This cap closes the rear of a gripper's air cylinder, backs up its spring, and stops the piston when the fingers are open. Measure from the housing's rear face, on the cylinder's axis.

- Housing: face 35 mm wide in its lower half and up to 48 mm above, bore 28 mm; four M3 threads at 13.5 mm sideways and 11 mm up and down. Two switch slots open through the face from 15.1 mm below the axis, and the cap must leave them clear.
- Piston: its rear must stop 6 mm inside the bore. Its push, on stop and spring together, reaches 368 N.
- Spring: 21 mm outside diameter; its rear end bears 9 mm behind the housing's face. With the fingers closed it pushes with 126 N, and it is slack only 30 mm further back.
- Seal: O-ring 24 × 2.
- Closing air: 3 bar, through an M5 fitting on one flank, 6 mm behind the face.
- The cap comes off whenever the seals are changed.
- 400 a year.

The spigot does three jobs: it centres the cap, carries the O-ring and stops the piston. It is 6 mm long, so its end is the stop, and 27.88 mm across to slip into the bore with both parts coated. The groove's floor of 24.7 mm squeezes the ring by about 17 %, more than a sliding seal would bear, but this one rests.

The spring needs its seat 9 mm behind the face. A 22.5 mm pocket runs through the spigot into the flange, which is 11 mm thick and keeps a 2 mm floor. The port enters the pocket from the side, so air reaches the piston through the coil.

Spigot, groove and pocket are turned from 6061, and the 35 × 30 mm flange is milled. Counterbores sink the M3 heads and leave 6 mm under them. Each screw carries 368 / 4 = 92 N.

The screws leave their threads after 6 mm, when the spring still pushes with 126 × 24 / 30 = 101 N and can throw the cap. So two M3 × 60 threaded rods go with each set of seals, with three nuts for each rod, and 9 mm washers that bridge the counterbores. With the air off and the fingers closed and empty, the rods replace two diagonally opposite screws, and their nuts hold the cap, with 126 / 2 = 63 N each, while the other two screws come out. Turned back by turns, the nuts let the cap out 30 mm until the spring is slack. A rod that turned with its nut would leave the housing's thread after 6 mm too, so its other two nuts are locked against each other at its free end, where a spanner holds it still. Thread, travel, flange, washer and nuts need 6 + 30 + 11 + 0.8 + 3 × 2.4 = 55 mm of rod. The cap goes back on in the reverse order; at first assembly an arbor press can hold it instead. Whoever undoes all four screws without the rods can still be hit, so the cap's rear is laser-marked "SPRING: USE RODS".

The part in OpenSCAD (millimetres):

```openscad
// Cylinder cap.

$fn = 96;
eps = 0.01;

CLEARANCE = 3.4;  // M3
RING_EDGE = 0.5;
BLOCK_CBORE = 6;
HUMP_W = 35;
BORE = 28;
BORE_L = 29;
STROKE = 8;
PISTON_L = 15;
GROOVE_W = 2.65;
CAP_GROOVE_Z = 1.7;
CAP_GROOVE_D = 24.7;
CAP_W = HUMP_W;
CAP_H = 30;
CAP_T = 11;
CAP_R = 3;
CAP_SCREW_AT = [13.5, 11];  // two opposite holes also take the M3 rods that let the spring down
CAP_GRIP = 6;
CAP_SPIGOT_D = 27.88;  // 0.07 of play is left when both coats are on
CAP_POCKET = 22.5;
CAP_POCKET_Z = -9;
CAP_PORT_Z = -6;  // M5 for the closing air, in one flank
CAP_PORT_D = 5;
PISTON_X = BORE_L - PISTON_L;
CAP_SPIGOT_L = PISTON_X - STROKE;
SIDES = [1, -1];
CAP_HOLES = [for (s = SIDES, t = SIDES) [s * CAP_SCREW_AT[0], t * CAP_SCREW_AT[1]]];

// A hole down from the origin, open at the top.
module flat_hole(d, depth) {
    translate([0, 0, -depth])
        cylinder(d = d, h = depth + eps);
}

module seal_groove(d, z) {
    rotate_extrude()
        translate([d / 2, z])
            square([BORE, GROOVE_W]);
}

CAP_OUTSIDE = [
    [CAP_SPIGOT_D / 2 - RING_EDGE, CAP_SPIGOT_L],
    [CAP_SPIGOT_D / 2, CAP_SPIGOT_L - RING_EDGE],
    [CAP_SPIGOT_D / 2, -1]  // rooted in the plate
];

module plate() {
    translate([0, 0, -CAP_T])
        linear_extrude(CAP_T)
            offset(r = CAP_R)
                square([CAP_W - 2 * CAP_R, CAP_H - 2 * CAP_R], center = true);
}

module spigot() {
    rotate_extrude()
        polygon(concat([[0, CAP_SPIGOT_L]], CAP_OUTSIDE, [[0, -1]]));
}

difference() {
    union() {
        plate();
        spigot();
    }
    seal_groove(CAP_GROOVE_D, CAP_GROOVE_Z);
    translate([0, 0, CAP_SPIGOT_L])
        flat_hole(CAP_POCKET, CAP_SPIGOT_L - CAP_POCKET_Z);
    for (p = CAP_HOLES)
        translate([p[0], p[1], -CAP_T])
            rotate([180, 0, 0]) {
                flat_hole(CLEARANCE, CAP_T + eps);
                flat_hole(BLOCK_CBORE, CAP_T - CAP_GRIP);
            }
    translate([CAP_W / 2, 0, CAP_PORT_Z])
        rotate([0, 90, 0])
            flat_hole(CAP_PORT_D, CAP_W / 2);
}
```
